Two guide rods, 12 mm thick and 68 mm apart with M6 threads in their lower ends, must be tied to a foot that presses battery tabs down. The foot is 35 mm wide and bolts on from below with M4 screws at ±11 mm along the line of the rods and ±12 mm across it. An air cylinder pushes the foot down with up to 185 N at 57 mm in front of the rods, and the work pushes back at 135 mm. The part moves 20 mm up and down; at the top, the rods' bushes end 1 mm above it, and a fixed plate stands 26 mm in front of the rods' plane. Annual need: 100.

The offset between cylinder and work leaves 185 x (135 − 57) mm = 14.4 N m, which tries to tilt the foot upward. It bears on the yoke's front edge, 32 mm from the rear screws, so those two M4 screws carry 14.4/0.032 = 450 N together.

A block of 88 x 40 x 20 mm suits this, with 6 mm left to the plate in front. The 20 mm height is shared out: rods sit 10 mm deep in close bores that keep them parallel, 5.5 mm remains as a web, and the M6 heads sink 4.5 mm. The heads stand 1.5 mm proud, beside the narrow foot. The four M4 threads are 8 mm deep.

The block is milled from 6061-T6 bar and anodised.

The part in build123d (millimetres):

```python
"""Presser yoke."""

import math
from build123d import *

UP = (0, 0, 1)
DOWN = (0, 0, -1)
RIGHT = (1, 0, 0)
FAR = (0, 1, 0)


def both(half, middle=0):
    return middle - half, middle + half


def grid(xs, ys, zs):
    """Every point with one of these x, y and z."""
    xs, ys, zs = ([v] if isinstance(v, (int, float)) else v for v in (xs, ys, zs))
    return [(x, y, z) for x in xs for y in ys for z in zs]


PITCH = {3: 0.5, 4: 0.7, 5: 0.8, 6: 1, 8: 1.25, 16: 2}
TAP_DRILL = {3: 2.5, 4: 3.3, 5: 4.2, 6: 5, 8: 6.8, 16: 14}
CLEAR = {3: 3.4, 4: 4.5, 5: 5.5, 6: 6.6, 8: 9}
COUNTERBORE = {3: 6.5, 4: 7.5, 5: 9, 6: 11, 8: 14}
LEAD_IN = 0.5
ROD_PITCH = 68
ROD_D = 12
YOKE = (88, 40, 20)
ROD_SEAT = 10
ROD_SINK = 4.5
TOE_SCREWS = grid(both(11), both(12), 0)


def at(point, way=UP, x=None):
    """A place whose z runs along way."""
    return Plane(origin=point, x_dir=x or (FAR if abs(way[0]) == 1 else RIGHT), z_dir=way).location


def moved(points, x=0, y=0, z=0):
    return [(p[0] + x, p[1] + y, (p[2] if len(p) > 2 else 0) + z) for p in points]


def outline(corners, plane=Plane.XY):
    """A face through corners (u, v) or (u, v, radius)."""
    edges, ends = [], []
    for before, corner, after in zip([corners[-1], *corners], corners, [*corners[1:], corners[0]]):
        here = Vector(corner[:2])
        if len(corner) == 2:
            ends.append((here, here))
            continue
        back, ahead = ((Vector(p[:2]) - here).normalized() for p in (before, after))
        half = math.acos(back.dot(ahead)) / 2
        ends.append((here + back * corner[2] / math.tan(half), here + ahead * corner[2] / math.tan(half)))
        edges.append(Edge.make_three_point_arc(ends[-1][0], here + (back + ahead).normalized() * corner[2] * (1 / math.sin(half) - 1), ends[-1][1]))
    edges += [Edge.make_line(a[1], b[0]) for a, b in zip(ends, [*ends[1:], ends[0]]) if (a[1] - b[0]).length > 1e-6]
    return plane * Face(Wire.combine(edges)[0])


def rectangle(u, v, radius=0):
    return [(a, b, radius) if radius else (a, b) for a, b in ((u[0], v[0]), (u[1], v[0]), (u[1], v[1]), (u[0], v[1]))]


def prism(corners, axis, span, mode=Mode.ADD):
    """Extrudes corners along an axis: (y, z) along X, (x, z) along Y, (x, y) along Z."""
    plane, way = {"X": (Plane.YZ.offset(span[0]), RIGHT), "Y": (Plane.XZ.offset(-span[0]), FAR), "Z": (Plane.XY.offset(span[0]), UP)}[axis]
    extrude(outline(corners, plane), amount=span[1] - span[0], dir=way, mode=mode)


def bosses(points, way, diameter, length, mode=Mode.ADD):
    with Locations(*[at(p, way) for p in points]):
        Cylinder(diameter / 2, length, align=(Align.CENTER, Align.CENTER, Align.MIN), mode=mode)


def drilled(points, way, diameter, depth):
    bosses(points, way, diameter, depth, Mode.SUBTRACT)


def coned(points, way, wide, narrow, depth, below=0):
    with Locations(*[at(p, way) * Pos(0, 0, below) for p in points]):
        Cone(wide / 2, narrow / 2, depth, align=(Align.CENTER, Align.CENTER, Align.MIN), mode=Mode.SUBTRACT)


def blind(points, way, diameter, depth):
    """A hole that ends in the drill's point."""
    drilled(points, way, diameter, depth)
    coned(points, way, diameter, 0, 0.3 * diameter, depth)


def tapped(points, way, size, depth):
    drilled(points, way, size, depth)
    blind(points, way, TAP_DRILL[size], depth + 2 * PITCH[size])


def counterbored(points, way, size, sink, depth):
    drilled(points, way, COUNTERBORE[size], sink)
    drilled(points, way, CLEAR[size], depth)


def seat(points, way, diameter, depth):
    """A bore for a fit, with its lead-in."""
    drilled(points, way, diameter, depth)
    coned(points, way, diameter + 2 * LEAD_IN, diameter, LEAD_IN)


with BuildPart() as yoke:
    prism(rectangle(both(YOKE[0] / 2), both(YOKE[1] / 2), 2), "Z", (-YOKE[2], 0))
    seat(grid(both(ROD_PITCH / 2), 0, 0), DOWN, ROD_D, ROD_SEAT)
    counterbored(grid(both(ROD_PITCH / 2), 0, -YOKE[2]), UP, 6, ROD_SINK, YOKE[2])
    tapped(moved(TOE_SCREWS, z=-YOKE[2]), UP, 4, 8)

result = yoke.part
```
